A piston is needed for a double-acting 10 bar air cylinder with a 19.05 mm bore, 1,000 a year; the end caps' faces are 274 mm apart and it must travel 255 mm between them, with 1 mm left at the front when bumpers outside the cylinder stop the rod. From its front face, the rod's stud enters 14 mm, plain at 5.18 mm and then M5 over its last 10 mm, and the piston must clamp an 8 mm long sleeve against the rod's shoulder while the rod pulls with 253 N. It carries two U-cups (12.7 x 19.05 x 3.2 mm), a split guide ring (18.9 mm outside, 1 x 5 mm section) and a split magnet ring (12 x 16.6 x 3 mm). At the rear it must also enter an 8 mm lip seal, in a chamber 8.6 mm wide and 8 mm deep with a 7.5 mm passage beyond it, to trap air before it lands.

The caps, the travel and the spare 1 mm leave 274 - 255 - 1 = 18 mm for the body. To fit four rings in that, the magnet lies in a deeper groove under the guide ring, which keeps it in. The U-cups sit on either side, back to back, so each seals one direction.

The piston is turned from 6061-T6, light and quick to groove. Its pilot is reamed in the same chucking as the lands, so they run true to the rod. The body is 18.6 mm across, so the 18.9 mm guide ring touches the tube first.

An 8 mm spigot, tapered at its tip, extends from the rear face and enters the lip seal. It also holds a 4 mm hexagon socket for tightening. At 1.5 N m the M5 thread clamps with about 1.5 kN, well over 253 N. The threaded hole is blind, with 1.5 mm of metal before the socket, so no air leaks through.

Raised centres, 0.4 mm high, let air under both faces at the start of a stroke.

CAD program (CadQuery, mm):

```python
"""Piston. z = 0 is the middle of its body; the front face is at the bottom, z = -9, and the spigot points up."""

import math
import cadquery as cq


class Tapped:
    """A tapped hole: thread, tap drill, and the depth of each at full diameter."""

    def __init__(self, d, pitch, drill, depth, drilled):
        self.d, self.pitch, self.drill, self.depth, self.drilled = d, pitch, drill, depth, drilled


class Socket:
    """A broached hexagon socket: its key and depth, and the pilot hole that takes the chips."""

    def __init__(self, key, depth, drill, drilled):
        self.key, self.depth, self.drill, self.drilled = key, depth, drill, drilled


STROKE = 255
OVERTRAVEL = 1  # left to the piston when the bumpers land
EDGE_BREAK = 0.3
MOUTH = 0.2  # countersink of a hole, unless another is given
DRILL_POINT = 118
BORE = 19.05
TUBE_L = 290
SPIGOT_L = 8
PISTON_D, PISTON_L = 18.6, TUBE_L - 2 * SPIGOT_L - STROKE - OVERTRAVEL
BOSS_D, BOSS_L = 12.5, 0.4  # lets the air under the piston at either end
CUP_ROOT_D = 12.7
CUP_GROOVE_Z = 3.7
CUP_GROOVE_W = 3.5
BAND_ROOT_D = 16.9
BAND_GROOVE_W = 5.2
MAGNET_ROOT_D = 12
MAGNET_GROOVE_W = 3.2
SLEEVE_D, SLEEVE_L, SLEEVE_TIP_D, SLEEVE_TAPER_L = 8, 8, 7, 1.5  # the front cushion's sleeve, and the piston's own spigot for the rear one
PISTON_HOLE = Tapped(5, 0.8, 4.2, 15.3, 17)  # blind, so no air passes through the piston
PILOT_D, PILOT_L = 5.2, 6  # reamed H7 in the hole's mouth and through the sleeve
PISTON_SOCKET = Socket(4, 4, 4.1, 5)  # in the spigot; the piston is tightened on the rod to 1.5 N m


def revolved(points):
    """A closed outline of (radius, z), revolved about Z."""
    return cq.Workplane("XZ").polyline(points).close().revolve(360, (0, 0, 0), (0, 1, 0))


def ring(bore, d, z0, z1):
    return cq.Workplane("XY", origin=(0, 0, z0)).circle(d / 2).circle(bore / 2).extrude(z1 - z0)


def point_length(d):
    """How far a twist drill's point runs ahead of its full diameter."""
    return d / 2 / math.tan(math.radians(DRILL_POINT / 2))


def stepped_hole(d, depth, drill, drilled, point=0, mouth=MOUTH):
    """The room of a hole that goes down from z = 0: countersink, finished size, drilled size, point."""
    points = [(0, 0), (d / 2 + mouth, 0), (d / 2, -mouth), (d / 2, -depth), (drill / 2, -depth), (drill / 2, -drilled), (0, -drilled - point)]
    return revolved(list(dict.fromkeys(points)))


def tapped_hole(hole):
    return stepped_hole(hole.d, hole.depth, hole.drill, hole.drilled, point_length(hole.drill))


def hex_socket(socket):
    """The room of a socket that goes down from z = 0."""
    pilot = stepped_hole(socket.drill, socket.drilled, socket.drill, socket.drilled, point_length(socket.drill), EDGE_BREAK)
    over_corners = socket.key / math.cos(math.radians(30))
    return cq.Workplane("XY").polygon(6, over_corners).extrude(-socket.depth).union(pilot)


def piston_grooves():
    """Root diameter, start and end of each groove: two cups, wear band, magnet."""
    return [(CUP_ROOT_D, -CUP_GROOVE_Z - CUP_GROOVE_W, -CUP_GROOVE_Z), (CUP_ROOT_D, CUP_GROOVE_Z, CUP_GROOVE_Z + CUP_GROOVE_W),
            (BAND_ROOT_D, -BAND_GROOVE_W / 2, BAND_GROOVE_W / 2), (MAGNET_ROOT_D, -MAGNET_GROOVE_W / 2, MAGNET_GROOVE_W / 2)]


def sleeve_profile(z):
    """From its tip to its foot at z: the taper and the face that a cushion seal runs on."""
    return [(SLEEVE_TIP_D / 2, z + SLEEVE_L), (SLEEVE_D / 2, z + SLEEVE_L - SLEEVE_TAPER_L), (SLEEVE_D / 2, z)]


end, stud_hole, socket = PISTON_L / 2, tapped_hole(PISTON_HOLE), hex_socket(PISTON_SOCKET)
pilot = stepped_hole(PILOT_D, PILOT_L, PILOT_D - 0.2, PILOT_L + 0.5, mouth=EDGE_BREAK)
piston = (
    cq.Workplane("XY")
    .cylinder(PISTON_L - 2 * BOSS_L, PISTON_D / 2)
    .edges("%CIRCLE")
    .chamfer(EDGE_BREAK)
    .union(cq.Workplane("XY").cylinder(PISTON_L, BOSS_D / 2))
    .union(revolved([(0, end), (0, end + SLEEVE_L), *sleeve_profile(end)]))
)
for root, z0, z1 in piston_grooves():
    piston = piston.cut(ring(root, BORE, z0, z1))
for room in (stud_hole, pilot):
    piston = piston.cut(room.rotate((0, 0, 0), (1, 0, 0), 180).translate((0, 0, -end)))
piston = piston.cut(socket.translate((0, 0, end + SLEEVE_L)))

result = piston
```
